- A drone's battery, 114 mm wide, slides lengthwise into a box 148 mm wide inside. Four blocks, two a side, must lead it in and keep it from shifting sideways.
- Datum: inner face of the side wall, at the tray's floor.
- The battery rests on 3 mm of foam, and its lower long edges have a 4 mm radius.
- The wall's lower edge ends 1.5 mm above the floor. Under it the tray's bend comes 0.5 mm inside the wall's face.
- An M3 screw enters through the wall 7 mm above the floor. It also carries a bracket outside, and has to find its thread in this block. It projects 5.3 mm.
- Side load: a drifting landing, about 65 N of battery on two blocks.
- The box is vented, so damp gets in. 480 a year.

One block does two jobs here: it is the nut for the outer bracket's screw and the rail for the battery. That saves a loose nut inside a box where fingers hardly reach.

The gap between wall and battery is 17 mm. The block is 16.6 mm deep, which leaves 0.4 mm of play a side for sliding. It is 12 mm high: the battery's flat side begins 7 mm up, above foam and corner radius, so 5 mm of height bears on it. That face is 4 mm wide, so a block's 33 N presses on it with under 2 MPa.

Both inner upright edges have 4 mm chamfers, so the battery finds its way in from either end. A 1 mm chamfer along the lower back edge clears the tray's bend, and the block sits flat on wall and floor. Threads in printed nylon wear, so a 4 mm hole, 7 deep, takes a melted-in M3 insert. The piece is sintered from powder.

CAD program (OpenSCAD, mm):

```openscad
// Pack guide.

$fn = 96;

INSERT_D = 4;
INSERT_L = 4;
CRATE_W = 150;
CRATE_WALL = 1;
TRAY_T = 1.5;
TRAY_SCREW_Z = 8.5;
GUIDE_W = 12;
GUIDE_H = 12;
GUIDE_PLAY = 0.4;
PACK_W = 114;

GUIDE_L = (CRATE_W - PACK_W) / 2 - CRATE_WALL - GUIDE_PLAY;
GUIDE_CHAMFER = 4;
eps = 0.01;

module plan() {
    polygon([
        [-GUIDE_W / 2, 0],
        [-GUIDE_W / 2, -GUIDE_L + GUIDE_CHAMFER],
        [-GUIDE_W / 2 + GUIDE_CHAMFER, -GUIDE_L],
        [GUIDE_W / 2 - GUIDE_CHAMFER, -GUIDE_L],
        [GUIDE_W / 2, -GUIDE_L + GUIDE_CHAMFER],
        [GUIDE_W / 2, 0]
    ]);
}

// the nut of the outer bracket's screw, and the battery's guide; its origin is on the tray's floor, in line with the wall's inner face
module guide() {
    difference() {
        linear_extrude(GUIDE_H) plan();

        // it clears the tray's bend
        rotate([90, 0, 90])
            linear_extrude(GUIDE_W + 2, center = true)
                polygon([
                    [-CRATE_WALL - eps, -eps],
                    [eps, -eps],
                    [eps, CRATE_WALL + eps]
                ]);

        translate([0, eps, TRAY_SCREW_Z - TRAY_T])
            rotate([90, 0, 0])
                cylinder(d = INSERT_D, h = INSERT_L + 3 + eps);
    }
}

guide();
```
